A thin plastic tube, 2 mm outside, runs from a robot's housing to a probe that moves about in front of it. Something has to hold the tube up, so that it loops freely over the moving parts.

- Mounting: the housing's flat sheet top, with two M4 screws on a line from left to right, 24 mm apart. Their washers are 9 mm across.
- The upper holding point is at least 200 above the sheet, 15 to 25 ahead of the screw line, and within 10 sideways of the right-hand screw.
- The tube is tied on near the bottom and near the top, and the upper tie must not slip off.
- The tube pulls with about 0.2 N.
- People brush against it: pushed 50 mm aside at the top, it has to spring back.
- No sharp end may point at a hand or an eye.
- 150 a year, indoors, wiped with alcohol.

Something that gets knocked should give way, so I use a spring: one 1.6 mm wire of hard-drawn 301 stainless steel, bent with a single radius of 3.2.

The foot is a hairpin. Its two legs lie 6.4 apart, which leaves 4.8 between them for the M4 screws, and the 9 mm washers clamp both legs. No plate or weld is needed.

From the foot a straight stem of 222 rises, leaning 6 degrees forward and 4 to the left. That puts the upper tie about 215 above the sheet, 19 ahead of the screws and nearly over the right-hand one. The top is turned back by 170 degrees, which hides the end and keeps the tie on.

The foot's end is not hidden. It points right along the sheet, 6 from the right-hand screw and 2.8 out from under its washer, at a hand that wipes there. Cut square it would be sharp, so both ends of the wire are rounded to a radius of 0.5, without burrs.

A pull of 0.2 N moves the top by 12 mm. Pushed 50 aside, the wire sees about 470 MPa at its root, which hard-drawn 301 takes elastically.

The part in build123d (millimetres):

```python
"""Tube mast.

The origin is on the wire's axis at the free end of the foot: 6 to the right of the right-hand screw, 3.2 ahead of the screw line and 0.8 above the sheet.
From there x points left, y back and z down, so the stem rises toward -z. The screws and the foot's end in TUBE_MAST are places on the robot, where x points right.
"""

from types import SimpleNamespace as Size
from build123d import *

RIGHT = Vector(1, 0, 0)
BACK = Vector(0, 1, 0)
WIRE = Size(d=1.6, r=3.2, end_r=0.5)
TUBE_MAST = Size(screws=[(-32, 108), (-8, 108)], foot=-2,
                 steps=[("feed", 34), ("bend", 180), ("feed", 38), ("turn", -84), ("bend", 94), ("feed", 222), ("turn", 180), ("bend", 170), ("feed", 4)])


def wire_path(steps):
    """Starts along x, and bends toward y until it is turned."""
    at, heading, toward = Vector(), RIGHT, BACK
    with BuildLine() as path:
        for word, amount in steps:
            if word == "feed":
                at = Line(at, at + heading * amount) @ 1
            elif word == "turn":
                toward = toward.rotate(Axis((0, 0, 0), heading), amount)
            else:
                about_z, centre = Axis((0, 0, 0), heading.cross(toward)), at + toward * WIRE.r
                at = ThreePointArc(*[centre - toward.rotate(about_z, amount * k / 2) * WIRE.r for k in range(3)]) @ 1
                heading, toward = heading.rotate(about_z, amount), toward.rotate(about_z, amount)
    return path.wire()


steps = TUBE_MAST.steps

with BuildPart() as wire:
    with BuildSketch(Plane.YZ):
        Circle(WIRE.d / 2)
    sweep(path=wire_path(steps))
    ends = wire.faces().filter_by(GeomType.PLANE)
    fillet([edge for end in ends for edge in end.edges()], WIRE.end_r)  # the foot's end points at a hand that wipes the sheet

result = wire.part
```
